- Carries a 100 W servo inside a robot's elbow and lets its belt be tensioned.
- Datum: the motor's axis with the belt taut; x across, y up. The driven pulley's axis is at (20, 47.2).
- Motor: 40 mm square, 0.6 kg, 30 mm pilot 2.5 mm high, four M3 screws on a 46 mm circle at 45°. It sits behind the plate, with its shaft pointing forward.
- Housing: two posts with M4 threads at (32, 9.2) and (62, 11.2), in front of the plate.
- The belt already hangs on the driven pulley when the motor comes in from behind. The motor must move at least 2.5 mm either way along the line of centres.
- A spring balance is hooked on to set the tension.
- A cable bracket is screwed on from behind with three M3 at (60.2, −11.9), (56.7, −5.8) and (53.2, 0.2).
- Room: x −26 to 76, y −30 to 27.
- Belt pull about 70 N at peak.
- 2,000 a year.

Both posts lie on one side of the motor, so the plate holds it as a cantilever, 33 mm from the nearer screw. Steel is three times as stiff as aluminium at the same thickness, and 3 mm of it also gives the M3 screws a sound thread. I laser cut it from DC01, tap it and zinc plate it. It stays flat, so there is nothing to fold.

The outline is a 92 × 44 mm rectangle round the motor, posts and bracket holes, with one tab on its lower edge. A 30.3 mm hole takes the motor's pilot.

The post screws pass through 4.5 mm slots that allow 3 mm each way. They lie at 70°, within a few degrees of the line between the pulleys. Pushed up, the motor's pulley slips into the hanging belt; drawn back, it tightens it. A 3 mm eye at (−9.7, −22.8), in line with the two pulleys, takes the spring balance while the two screws are tightened; its hook is of 2 mm wire. The plain rectangle has room for an eye only beside the motor. At (30, −15.8) it would lie 34 mm to the side of the belt's pull, so the plate would twist and its slots pinch the screws: at a friction of 0.15 the balance would read about 1.7 times what the belt gets. So the eye sits in the tab, which is 12 mm wide and reaches down to y −26.8, or −29.9 when the plate is drawn right back, still within the room. The slack is taken up by hand first, with the plate held square. The slots' play then lets the motor swing another 1.5 mm before they touch the screws, more than a taut belt takes up.

The model, in CadQuery:

```python
"""J4 motor plate. Long slots let its pulley into the hanging belt; the eye, in line with both pulleys, is for a spring balance.

The origin lies 7 mm in front of the elbow's axis: the motor's axis is at (-20, 27.8), its flange on z = 0, and the posts on z = 3.
"""

import math
import cadquery as cq

ELBOW_OFFSET = 75
ORIGIN = (0, 0)
MOTOR_100 = {"pilot_d": 30, "circle": 46, "plate": 3}
HTD3 = {"pitch": 3}
STAGE = {"J4": {"belt": HTD3, "driver": 25, "driven": 40, "length": 201}}
CLEARANCE = {3: 3.4, 4: 4.5, 5: 5.5, 6: 6.6, 8: 9}
J4_MOTOR_Y = -20
J4_POSTS, J4_PLATE_EYE = [(12, 37), (42, 39)], (-29.7, 5)
BRACKET_HOLES = [(-7, 10), (7, 10)]
BRACKET_EARTH = (0, 10)


def polar(radius, angle, centre=ORIGIN):
    return centre[0] + radius * math.cos(math.radians(angle)), centre[1] + radius * math.sin(math.radians(angle))


def bolt_circle(diameter, count, start=0, centre=ORIGIN):
    return [polar(diameter / 2, start + 360 * k / count, centre) for k in range(count)]


def shifted(points, centre, angle=0):
    place = cq.Location((*centre, 0), (0, 0, 1), angle)
    return [(place * cq.Location((*p, 0))).toTuple()[0][:2] for p in points]


def flip_u(points):
    """Points as seen from the plate's other side."""
    return [(-p[0], *p[1:]) for p in reversed(points)]


def pitch_d(belt, teeth):
    return belt["pitch"] * teeth / math.pi


def centres(joint):
    """Centre distance at which the joint's belt is taut."""
    stage = STAGE[joint]
    free = stage["length"] - stage["belt"]["pitch"] * (stage["driver"] + stage["driven"]) / 2
    return (free + math.sqrt(free ** 2 - 2 * pitch_d(stage["belt"], stage["driven"] - stage["driver"]) ** 2)) / 4


J4_MOTOR = (J4_MOTOR_Y, ELBOW_OFFSET - math.sqrt(centres("J4") ** 2 - J4_MOTOR_Y ** 2))
SLIDE = 1.5
ELBOW_BRACKET = ((-28, 17), 60)


def bracket_spots(bracket):
    """Its two screws, and the link's earth screw between them."""
    return shifted([*BRACKET_HOLES, BRACKET_EARTH], *bracket)


def motor_spots(motor, centre=ORIGIN):
    return bolt_circle(motor["circle"], 4, 45, centre)


J4_PLATE_TAPS = motor_spots(MOTOR_100, J4_MOTOR) + flip_u(bracket_spots(ELBOW_BRACKET))
motor = MOTOR_100
taps = [*J4_PLATE_TAPS, J4_PLATE_EYE]  # the eye stays plain
screw = 4
slide_angle = 70
slide = 2 * SLIDE

# the eye's tab
tab = (
    cq.Workplane("XY")
    .moveTo(-30, 5.5)
    .rect(12, 9)
    .extrude(motor["plate"])
    .edges("|Z and <Y")
    .fillet(2)
)

plate = (
    cq.Workplane("XY")
    .moveTo(4, 27)
    .rect(92, 44)
    .extrude(motor["plate"])
    .edges("|Z")
    .fillet(4)
    .union(tab)
)

# hollow corners beside the tab
plate = (
    plate.edges("|Z")
    .filter(lambda e: abs(e.Center().y - 5) < 0.1 and abs(abs(e.Center().x + 30) - 6) < 0.1)
    .fillet(1)
)

result = (
    plate
    .pushPoints([J4_MOTOR])
    .circle((motor["pilot_d"] + 0.3) / 2)
    .cutThruAll()
    .pushPoints(taps)
    .circle(3 / 2)
    .cutThruAll()
    .pushPoints(J4_POSTS)
    .slot2D(2 * slide + CLEARANCE[screw], CLEARANCE[screw], slide_angle)
    .cutThruAll()
)
```
